We need the low wall over which the lid of a bait box slides out. Use the top face of the floor as the height datum and the front ends of the side walls as the length datum.

The wall is glued to the floor and between two side walls, 39 mm apart. These are 5.5 mm bamboo board with the grain lengthwise, so their height changes in damp air. The lid rides in them with its underside at 39.5 mm and, when shut, ends level with their front ends. The wall's outside should be level there too. Its inside may come up to 15 mm back.

The lid must never drag on this wall, yet when a thumb pushes down near the front with 100 N, the wall should take some of the load. The box lives in damp air and holds wet soil. Yearly need: 20,000.

The top has to sit close under the lid without touching it. I make the wall 39.3 mm high, which leaves 0.2 mm: the lid passes freely, and can bend down onto the wall under a hard thumb.

That gap must survive damp, so the material and grain follow the side walls. In bamboo with horizontal fibres, this wall grows and shrinks in height as they do. With upright fibres it would keep its height while the side walls shrank in dry air, by 0.4 mm at 1%, and the lid would land on it. Horizontal fibres also hold the side walls at 39 mm.

The thickness is 5.5 mm, the same board as the side walls. The piece is a plain block: crosscut to 39 mm, then routed to height from the edge that stands on the floor, the same edge from which the lid's height is set.

The model, in CadQuery:

```python
"""Front wall. Grain along y; ends just under the grooves, so that the lid passes over it.

z = 0 is the top of the floor; x = 0 is the wall's middle plane, 2.75 mm behind the side walls' front ends, which face +x.
"""

import cadquery as cq

WIDTH = 50
WALL = 5.5
WALL_HEIGHT = 45
INNER_WIDTH = WIDTH - 2 * WALL  # one plain compartment inside
LIP = 3
GROOVE_WIDTH = 2.5
GROOVE_Z = WALL_HEIGHT - LIP - GROOVE_WIDTH  # lower flank, on which the lid rides
FRONT_PLAY = 0.2  # between the lid and the front wall, whose top is cut from the same datum as the grooves
FRONT_HEIGHT = GROOVE_Z - FRONT_PLAY

front = cq.Workplane("XY").rect(WALL, INNER_WIDTH).extrude(FRONT_HEIGHT)

result = front
```
